- Separates the electrical cabinet of a welding cart from the bay with the wire feeder, and lets cables through under seal.
- Datum: the cart's middle for x, the ground for heights.
- Opening: floor sheet at 190.2 mm, top cover at 666 mm, side walls at x = ±378.5 mm.
- It lies against two posts with M8 threads at x = ±359.4, heights 293 and 551 mm, and a top rail with M6 threads at x = -200, 0 and 200, height 647 mm. The post screws also clamp the side panels' painted flanges to its bay face, and the rail screws at x = ±200 the painted feeder deck.
- Cable glands at height 260 mm: M16 at x = 40, 85, 130 and 272; M25 at x = 175, 225 and -295.
- It must be bonded to earth, by an M5 stud welded to its cabinet face at x = 310 mm, height 203 mm, and carries no load but cable pull.
- Dusty indoor air; 300 a year.

With only cable pull to bear, and screws on three sides, a flat 1.52 mm sheet is enough. Folded edges would only get in the way of the posts it lies against. Galvanised steel needs no paint, so the earth stud meets bare metal and the sheet still resists rust. The screws don't count as an earth path: six of the seven have their heads on painted sheets.

The laser cuts outline and holes in one go. At 753 x 475 mm the sheet stays 0.5 mm clear of floor and cover, which keeps the gaps small against dust. Post holes are 10 mm for M8 and rail holes 8 mm for M6, to take up scatter in a welded frame. Gland holes are only 0.5 mm over their threads, 16.5 and 25.5 mm, so that each sealing ring bears all round. All seven sit in one low row.

The part in CadQuery (millimetres):

```python
"""Bulkhead."""

import cadquery as cq

WIDTH = 760
RAIL = 50.8
POST = 38.1
THIN = 1.52
SHEET = 1.9
BEND_R = 2
CASTOR_HIGH = 128
PAD_T = 9.53
RAIL_Z = CASTOR_HIGH + PAD_T
DECK_Z = RAIL_Z + RAIL
MOUNT_Z = 666  # underside of the top cover
POST_X = WIDTH / 2 - THIN - POST / 2
PANEL_SCREW_ZS = (293, 551)
PANEL_GAP = 0.5
BULKHEAD_SCREW_XS, WAY_Z = (-200, 0, 200), 260
GLAND_XS = {16: (40, 85, 130, 272), 25: (175, 225, -295)}  # M16 and M25 x 1.5
TOP_RAIL_LONG = WIDTH - 2 * THIN - 2 * BEND_R
PANEL_SCREWS = [(side * POST_X, z) for side in (-1, 1) for z in PANEL_SCREW_ZS]
TOP_RAIL_Z = MOUNT_Z - POST / 2

low = DECK_Z + SHEET + PANEL_GAP
high = MOUNT_Z - PANEL_GAP
wall = (
    cq.Workplane("XZ")
    .center(0, (low + high) / 2)
    .rect(TOP_RAIL_LONG, high - low)
    .extrude(THIN)
    .edges("|Y")
    .fillet(2)
)

holes = (
    cq.Workplane("XZ")
    .pushPoints(PANEL_SCREWS)
    .circle(5)
    .extrude(THIN)
    .pushPoints([(x, TOP_RAIL_Z) for x in BULKHEAD_SCREW_XS])
    .circle(4)
    .extrude(THIN)
)
for m, xs in GLAND_XS.items():
    holes = holes.pushPoints([(x, WAY_Z) for x in xs]).circle(m / 2 + 0.25).extrude(THIN)

result = wall.cut(holes)
```
